In a robot's hub motor, this piece is the rotor's body: it joins tyre, magnets and outer bearing, and a cover closes it. Outward from the cover's face, the magnet ring (112 mm outside, 101.2 inside, with its own steel back) lies at 7 to 36 mm, a 6002 bearing (32 x 9) at 34 to 43 on a still axle that ends level with it, and the tyre (bore 124.1, 40 wide) at 6 to 46; inside stands a 100 mm stator, whose windings, 96 mm across, reach to 40, and whose carrier leaves a hollow 54 mm wide round the axle from 31 outward. The cover has a 112.06 mm spigot, 2 deep, and six 3.4 mm holes on a 118 mm circle. Expect 325 N at the tyre's middle, 10 N m and wet floors, and plan for 1,000 a year.

Magnets and stator are only 0.6 mm apart, so the magnet seat and the bearing seat must share one axis. I turn the shell from a slug of 6061-T6 and cut both in one chucking. Aluminium is possible because the ring brings its own steel back.

The magnet seat is 112.1 mm, which leaves a glue line, and ends in a shoulder at 36 mm. The same bore centres the cover. The bearing's seat is 31.98 mm, a press fit for the turning outer ring, and a 0.8 mm relief behind it keeps the floor off the still inner ring and axle.

The floor is 4 mm thick, 2.2 mm behind the bearing, and closed, so no water enters from outside, and it clears the windings by 2 mm. At the joint with the cover, bare metal on metal would let water creep in to magnets and encoder, and the 1.5 mm between screws and bore is too narrow for a seal's groove. So I seal its whole face, round the screws too, with a thin film of neutral silicone, which doesn't attack aluminium. The cover is screwed down while the film is wet, so that metal still meets metal; whoever opens the motor cleans both faces and seals them anew. The rim is about 6 mm thick, enough for six M3 threads, 8 mm deep, with some 1.5 mm of metal on either side. A 128 mm flange stops the bonded tyre.

The model, in CadQuery:

```python
"""Wheel shell. The rotor: the magnet ring inside, the tyre outside, and the outer bearing in its floor.

z runs outward along the axle, and the cover's face lies at z = 13.
That joint gets a thin film of neutral silicone sealant, round the screws too, before the cover is screwed on.
"""

import cadquery as cq

TYRE_W = 40
TRACK = 326
ARM_X = 106
ARM_T = 30
HUB_GAP = 3  # from the face of the arm that carries the axle, out to z = 0
HUB_X = ARM_X + ARM_T / 2 + HUB_GAP
OUTER_BEARING, OUTER_Z = (15, 32, 9, 20.4), 47  # 6002 C3
MAGNET_D = 112
MAGNET_Z = 20
MAGNET_L = 29
RIM_D, RIM_FLANGE, SHELL_Z, SHELL_FLOOR = 124, 128, 13, 55
SHELL_END = TRACK / 2 + TYRE_W / 2 - HUB_X
TYRE_Z = SHELL_END - TYRE_W
RECESS_D, HUB_BOSS_D, BEARING_RELIEF = 104, 42, 0.8
COVER_PCD = 118
COVER_SCREWS = 6
COVER_THREAD = 8
BOND = 0.1
RING_GRIP = 0.02

seat, bore, bottom = MAGNET_D + BOND, OUTER_BEARING[1] - RING_GRIP, OUTER_Z + OUTER_BEARING[2]

# half section about z, from (diameter, z), with its chamfers drawn in
section = [
    (seat, SHELL_Z + 0.5), (seat + 2 * 0.5, SHELL_Z),
    (RIM_FLANGE, SHELL_Z), (RIM_FLANGE, TYRE_Z), (RIM_D, TYRE_Z),
    (RIM_D, SHELL_END - 1), (RIM_D - 2 * 1, SHELL_END), (0, SHELL_END),
    (0, bottom + BEARING_RELIEF), (bore - 4, bottom + BEARING_RELIEF), (bore - 4, bottom), (bore, bottom),
    (bore, OUTER_Z + 0.5), (bore + 2 * 0.5, OUTER_Z), (HUB_BOSS_D, OUTER_Z),
    (HUB_BOSS_D, SHELL_FLOOR), (RECESS_D, SHELL_FLOOR), (RECESS_D, MAGNET_Z + MAGNET_L), (seat, MAGNET_Z + MAGNET_L),
]
shell = (
    cq.Workplane("XZ")
    .polyline([(d / 2, z) for d, z in section])
    .close()
    .revolve(360, (0, 0, 0), (0, 1, 0))
)

cover_holes = cq.Workplane("XY", origin=(0, 0, SHELL_Z)).polarArray(COVER_PCD / 2, 0, 360, COVER_SCREWS)
shell = shell.cut(cover_holes.circle(3 / 2).extrude(COVER_THREAD))
shell = shell.cut(cover_holes.circle(2.5 / 2).extrude(COVER_THREAD + 2))

result = shell
```
